Needed 100,000 times a year, this part of a drawing robot guides a felt pen and is also the pin about which two forearms turn. Heights are from the paper: the pen has a 10 mm barrel, a 7.3 mm nose and its shoulder at 17.5 mm, must rise freely by 3 mm and drop by 0.5 mm when lifted off. One forearm's ring, 46.3 to 52.1 mm high with a bore of 15.35 mm narrowing upward to 15.14 mm, must turn; the other's barrel, with a ledge at 52.25 mm, a top at 59.3 mm and a bore of 14.07 mm there that widens downward by 0.6° a side, must hold the part firmly, inside a 17.9 mm skirt around the ring. A removable cap sits above the barrel with a 14.9 mm groove at 63 mm, and the foot may be pushed up with 0.5 N.

One tube can do all of this if it goes in from below. It is moulded in ABS, with each diameter above the flange smaller than the one under it, except at the sprung catches.

The flange at 46.15 mm carries the ring. The journal above it is 15.2 mm, tapered by 1° a side, with 0.15 mm of play. A shoulder then meets the barrel's ledge and stops an upward push. The seat above is 0.08 mm larger than the barrel's bore. Two barbs, 15 mm across, spring out over the barrel's top with 0.25 mm of room, so no glue is needed.

The barbs sit on tongues cut from the wall. Two more tongues hang above them, with beads of 14.9 mm for the cap's groove.

Inside, a seat at 17 mm lets the pen drop by 0.5 mm, and a 7.45 mm guide below it, 2.1 mm long, steadies the nose. The main bore widens upward from 10.3 mm, so one long core draws out. Two slides form the tongues.

The model, in CadQuery:

```python
"""Holder sleeve. The pin of the pen joint: pressed into the barrel up to its shoulder, where two barbs catch on the barrel's top. The pen floats in it."""

import math
import cadquery as cq

DRAFT = 0.6  # degrees, on bosses, ribs and bores
SIDES = (-1, 1)  # left and right, as seen from the front
ARM_Z = 52.8
FORE_T = 5.8
LAP = 0.7
END_PLAY = 0.15  # above and below the right forearm's ring on the pen holder
BARREL_D = 20.3
RING_D = 17.4
SLEEVE_JOURNAL = 15.2
SLEEVE_FLANGE = 1.4
SLEEVE_SEAT = 14.15
SLEEVE_D, SLEEVE_FOOT = 13, 14.5
SLEEVE_TOP, SLEEVE_BORE, NOSE_GUIDE = 73, 10.3, 2.5
TONGUE_W, TONGUE_SLOT, TONGUE_ROOTS, TONGUE_GAP = 3.6, 1, (52.6, 70.5), 60.6  # the lower tongues catch on the barrel, the upper ones in the cap
BARB_D, BARB_ROOM, BEAD_D, BEAD_Z = 15, 0.25, 14.9, 63  # the room lies between the barbs and the barrel's top
CAP_TOP = 100
PEN_PLAY = 0.15
PEN_FLOAT = (-0.5, 3)  # the paper holds the pen half a millimetre off its seat, and may push it in 3 more
PEN_SHOULDER = SLEEVE_FOOT + NOSE_GUIDE - PEN_FLOAT[0]
PEN_NOSE = [(2.6, 0), (3, 5.3), (4.6, 5.3), (4.9, 11), (7.3, 12.3), (7.3, PEN_SHOULDER)]  # (diameter, z)
BARREL_TOP = ARM_Z + LAP + FORE_T
FLANGE_Z = ARM_Z - LAP - FORE_T - END_PLAY
SHOULDER_Z = ARM_Z - LAP + END_PLAY  # where the holder sleeve meets the barrel


def lean(length, draft=DRAFT):
    return abs(length) * math.tan(math.radians(draft))


def turned(points):
    """The solid of revolution of a closed outline in the XZ plane."""
    return cq.Workplane("XZ").polyline(points).close().revolve(360, (0, 0), (0, 1))


def journal_d(z):
    """The holder sleeve's journal is drafted from its flange; the right forearm's ring follows it."""
    return SLEEVE_JOURNAL - 2 * lean(z - FLANGE_Z, 1)


def seat_d(z):
    """The holder sleeve above its shoulder, on which the barrel and then the cap sit."""
    return SLEEVE_SEAT + 2 * math.tan(math.radians(DRAFT)) * (BARREL_TOP - z)


def tongue_slots():
    """An H through the sleeve's wall, front and rear: it frees a tongue that stands and one that hangs"""
    uprights = (
        cq.Workplane("XZ")
        .pushPoints([(s * (TONGUE_W + TONGUE_SLOT) / 2, sum(TONGUE_ROOTS) / 2) for s in SIDES])
        .slot2D(TONGUE_ROOTS[1] - TONGUE_ROOTS[0], TONGUE_SLOT, 90)
        .extrude(BARREL_D, both=True)
    )
    bar = (
        cq.Workplane("XZ")
        .center(0, TONGUE_GAP + TONGUE_SLOT / 2)
        .rect(TONGUE_W + TONGUE_SLOT, TONGUE_SLOT)
        .extrude(BARREL_D, both=True)
    )
    return uprights.union(bar)


def sleeve_bore():
    """It opens upward. At its foot are the seat for the pen's shoulder and the guide for its nose."""
    seat, guide = SLEEVE_FOOT + NOSE_GUIDE, PEN_NOSE[-1][0] + PEN_PLAY
    mouth = SLEEVE_BORE + 2 * lean(SLEEVE_TOP - seat, 0.55)
    return turned([(d / 2, z) for d, z in [(0, SLEEVE_FOOT), (guide, SLEEVE_FOOT), (guide, seat - 0.4), (guide + 0.8, seat), (SLEEVE_BORE, seat), (mouth, SLEEVE_TOP - 0.3), (mouth + 0.5, SLEEVE_TOP), (0, SLEEVE_TOP)]])


under, core, hook = FLANGE_Z - SLEEVE_FLANGE, SLEEVE_D, BARREL_TOP + BARB_ROOM
barb = [(core, hook), (BARB_D, hook), (BARB_D, hook + 0.25), (seat_d(TONGUE_GAP) - 0.05, TONGUE_GAP), (core, TONGUE_GAP)]
bead = [(core, BEAD_Z - 0.65), (seat_d(BEAD_Z) - 0.05, BEAD_Z - 0.65), (BEAD_D, BEAD_Z - 0.2), (BEAD_D, BEAD_Z + 0.2), (seat_d(BEAD_Z) - 0.1, BEAD_Z + 1.2), (core, BEAD_Z + 1.2)]
sleeve = turned([(d / 2, z) for d, z in [
    (0, SLEEVE_FOOT), (SLEEVE_D, SLEEVE_FOOT), (SLEEVE_D + 2 * lean(under - SLEEVE_FOOT, 0.55), under), (RING_D - 0.2, under), (RING_D - 0.5, FLANGE_Z),
    (SLEEVE_JOURNAL, FLANGE_Z), (journal_d(SHOULDER_Z), SHOULDER_Z), (seat_d(SHOULDER_Z), SHOULDER_Z), (seat_d(SLEEVE_TOP - 0.6), SLEEVE_TOP - 0.6),
    (seat_d(SLEEVE_TOP) - 0.6, SLEEVE_TOP), (0, SLEEVE_TOP)]])
sleeve = sleeve.faces("<Z").edges().fillet(0.7)
tongues = cq.Workplane("XY").box(TONGUE_W + 0.4, 2 * BARREL_D, CAP_TOP, centered=(True, True, False))
for catch in (barb, bead):
    sleeve = sleeve.union(turned([(d / 2, z) for d, z in catch]).intersect(tongues))

result = sleeve.cut(tongue_slots()).cut(sleeve_bore())
```
